In a motor-driven knee exerciser each thigh frame swings on a 10 mm screw at the hip, and this part seats the two plastic bushes in which the screw turns: 12 mm outside, 6 mm of body and an 18 mm flange, one from each end. It is built into a folded steel bracket whose two 2 mm ears measure 33.2 mm over their outer faces and end 13 mm from the screw's axis; the flanges bear at those faces, and a cam of 9.5 mm inner radius swings round the part between the ears. The pivot takes 590 N across its axis and turns slowly through 90°, indoors, and 3,000 parts a year are needed.

The ears alone would give each bush a 2 mm edge to sit in. A tube through both ears seats the full 6 mm, at 590/(2 x 12 x 6) = 4.1 MPa, and one straight bore keeps the two bushes in line.

Mild steel welds to the bracket, so the part is sawn from tube, 33.2 mm long to end flush with the ears. The outside is 16 mm. That leaves 1.5 mm to the cam and 5 mm of ear round the tube for the weld. The bushes' flanges reach 1 mm past the tube, over the weld, so it is ground flush with the ears' outer faces. The finished wall is 2 mm. Welding distorts a bore, so the 12 mm seat is reamed afterwards. A 16 x 2 tube would leave the reamer nothing to cut, so the part starts as 16 x 2.5 tube, whose 11 mm bore is drilled to 11.8 mm after welding and then reamed to 12 H7. A 0.3 mm chamfer at each end leads the bushes in.

The model, in CadQuery:

```python
"""Hip sleeve."""

import cadquery as cq

FORK_T = 2
BUSH_D = 12
BUSH_FLANGE = 1
END_PLAY = 0.4
SLEEVE_WALL = 2
HIP_FORK_W = 40
SLEEVE_LEAD_IN = 0.3
HIP_BRACKET_W = HIP_FORK_W - 2 * (FORK_T + BUSH_FLANGE + END_PLAY)
bush = BUSH_D
length = HIP_BRACKET_W

result = (
    cq.Workplane("XY")
    .circle(bush / 2 + SLEEVE_WALL)
    .circle(bush / 2)
    .extrude(length / 2, both=True)
    .edges(cq.selectors.RadiusNthSelector(0))
    .chamfer(SLEEVE_LEAD_IN)
)
```
